- Two of these hold a battery pack down in its tray inside a mobile robot, 400 a year in all.
- Pack: 136 mm wide, top 158 mm above the tray's floor, with a plastic case that must not be scratched or dented.
- Tray: outer faces 146 mm apart, sides rising to 55 mm above its floor, with an M3 thread in each side at 48 mm.
- A 3 mm foam pad lies between this part and the pack, and should be squeezed by about 1 mm.
- Load: a jolt over a door sill may lift the pack with a force equal to its weight, 93 N, shared by the two.
- Dry, indoors; taken off only to change the pack.

A hoop over the pack, screwed to the outside of the tray, is the shortest way to hold it down. It is laser-cut and bent from galvanised sheet, so it needs no coating afterwards.

The inside width is 146 mm, to sit on the tray's faces. The inside height is 160 mm above the tray's floor: 2 mm over the pack, which squeezes the 3 mm pad by 1 mm.

Each hoop takes 47 N. Spread over the 147 mm crown and taken as simply supported, that is 0.86 N·m. A strip 30 mm wide and 1.5 mm thick has 11.25 mm³, so 77 MPa, which mild sheet stands.

The legs end 10 mm below the screws. One 3.4 mm hole in each leg takes an M3 screw.

CAD program (CadQuery, mm):

```python
"""Battery strap."""

import cadquery as cq

BATTERY_SIZE = (136, 365, 158)
BAY_W = 146
STRAP_T = 1.5
STRAP_W = 30
STRAP_SCREW_Z = 48
PAD_T, PAD_SQUEEZE = 3, 1  # foam between straps and battery
CLEAR = {3: 3.4, 4: 4.5, 5: 5.5, 6: 6.6, 8: 9, 10: 10.5}

bottom = STRAP_SCREW_Z - 10
height = BATTERY_SIZE[2] + PAD_T - PAD_SQUEEZE - bottom  # inside the strap

inside = (
    cq.Workplane("XY", origin=(0, 0, bottom))
    .box(BAY_W, STRAP_W, height, centered=(True, True, False))
    .edges("|Y and >Z")
    .fillet(STRAP_T)
)
screw_holes = (
    cq.Workplane("YZ", origin=(0, 0, STRAP_SCREW_Z))
    .circle(CLEAR[3] / 2)
    .extrude(BAY_W, both=True)
)
strap = (
    cq.Workplane("XY", origin=(0, 0, bottom))
    .box(BAY_W + 2 * STRAP_T, STRAP_W, height + STRAP_T, centered=(True, True, False))
    .edges("|Y and >Z")
    .fillet(2 * STRAP_T)
    .cut(inside)
    .cut(screw_holes)
)

result = strap
```
